A small motor drives the first gear stage of a toy crane's turning gear at 3,000 rpm. Design the gear on the motor's shaft. Distances run forward from the motor's front face.

- Shaft: 2 mm diameter, ends at 8 mm; a flat 0.7 mm from the axis starts at 2 mm.
- Mating wheel: nylon (PA6), 28 teeth, module 0.5, 20 degrees, profile shift -0.2, axis 10.5 mm away. Its teeth lie at 3.0 to 5.3 mm and float 0.2 mm either way.
- Reduction 2:1.
- Fixed walls at 2.0 and 9.3 mm.
- Torque 2 mN m with the motor stalled.
- It must stay in mesh even if its grip on the shaft loosens.
- Dry indoor use, 3,000 a year.

A 2:1 reduction from 28 teeth needs 14. At 20 degrees that count would be undercut, so the teeth are shifted out by 0.2 module, which matches the wheel's -0.2 and keeps the 10.5 mm centres.

The pinion is moulded in acetal, which runs dry against the nylon wheel. Its D-shaped bore is 1.96 mm, a light press on the shaft, and the flat carries the torque. The bore is 5.5 mm deep and ends in a 0.8 mm floor that stops on the shaft's end, so pressing needs no gauge. A 1.2 mm hole in the floor lets the air out, and a 0.3 mm chamfer leads the shaft in.

The mesh needs only 2.3 mm of tooth, but the pinion is 6.3 mm long. That leaves 0.5 mm to each wall, so a loose pinion can't wander out of mesh.

CAD program (CadQuery, mm):

```python
"""Motor pinion. z = 0 is its rear end, 2.5 mm in front of the motor's face; z points forward."""

import math
import cadquery as cq

LEAD_IN = 0.3                   # chamfer at the mouth of each pressed bore
AXLE_D = 2
MODULE, PRESSURE_ANGLE, BACKLASH = 0.5, 20, 0.14
TIP_ROOM = MODULE / 4
BULKHEAD_T = 2
CHAMBER = 7.3                                   # gear room between cover and bulkhead
BOX_PINION = 14
BOX_SHIFT = 0.2
PINION_FLOAT = 0.5                              # the motor pinion is shut in between bulkhead and cover
MOTOR_SHAFT_L = 8
MOTOR_FLAT = 0.7
MOTOR_PRESS = 0.04              # a light press on the shaft; its flat carries the torque
VENT_D = 1.2                    # the pinion stops on the shaft's end, with this hole in its floor


def polar(r, degrees):
    return r * math.cos(math.radians(degrees)), r * math.sin(math.radians(degrees))


def gear_outline(teeth, shift=0.0, addendum=MODULE, dedendum=MODULE + TIP_ROOM):
    """Involute spur gear with a tooth on +x."""
    pitch_r, alpha = MODULE * teeth / 2, math.radians(PRESSURE_ANGLE)
    base_r, tip_r, root_r = pitch_r * math.cos(alpha), pitch_r + MODULE * shift + addendum, pitch_r + MODULE * shift - dedendum
    thick = MODULE * (math.pi / 2 + 2 * shift * math.tan(alpha)) - BACKLASH / 2

    def half(r):
        roll = math.acos(min(base_r / r, 1))
        return math.degrees(thick / (2 * pitch_r) + math.tan(alpha) - alpha - math.tan(roll) + roll)

    start, step = max(base_r, root_r), 360 / teeth
    radii = [start + (tip_r - start) * f for f in (0, 0.15, 0.4, 0.7, 1)]
    outline = cq.Workplane("XY").moveTo(*polar(root_r, -half(start)))
    for k in range(teeth):
        mid = k * step
        if start > root_r:
            outline = outline.lineTo(*polar(start, mid - half(start)))
        outline = (
            outline
            .spline([polar(r, mid - half(r)) for r in radii[1:]], includeCurrent=True)
            .threePointArc(polar(tip_r, mid), polar(tip_r, mid + half(tip_r)))
            .spline([polar(r, mid + half(r)) for r in radii[-2::-1]], includeCurrent=True)
        )
        if start > root_r:
            outline = outline.lineTo(*polar(root_r, mid + half(start)))
        outline = outline.threePointArc(polar(root_r, mid + step / 2), polar(root_r, mid + step - half(start)))
    return outline.close()


def d_section(diameter, flat):
    """A round with one flat, which looks toward -y."""
    r = diameter / 2
    x = math.sqrt(r ** 2 - flat ** 2)
    return cq.Workplane("XY").moveTo(x, -flat).threePointArc((0, r), (-x, -flat)).close()


def motor_bore():
    return d_section(AXLE_D - MOTOR_PRESS, MOTOR_FLAT - MOTOR_PRESS / 2)


# The edges of the bore in the pinion's lowest face.
mouth = cq.selectors.BoxSelector((-AXLE_D, -AXLE_D, -0.1), (AXLE_D, AXLE_D, 0.1), boundingbox=True)

length = CHAMBER - 2 * PINION_FLOAT
result = (
    gear_outline(BOX_PINION, BOX_SHIFT)
    .extrude(length)
    .cut(motor_bore().extrude(MOTOR_SHAFT_L - BULKHEAD_T - PINION_FLOAT))
    .faces("<Z").edges(mouth).chamfer(LEAD_IN)
    .faces(">Z").workplane(origin=(0, 0, 0)).hole(VENT_D)
)
```
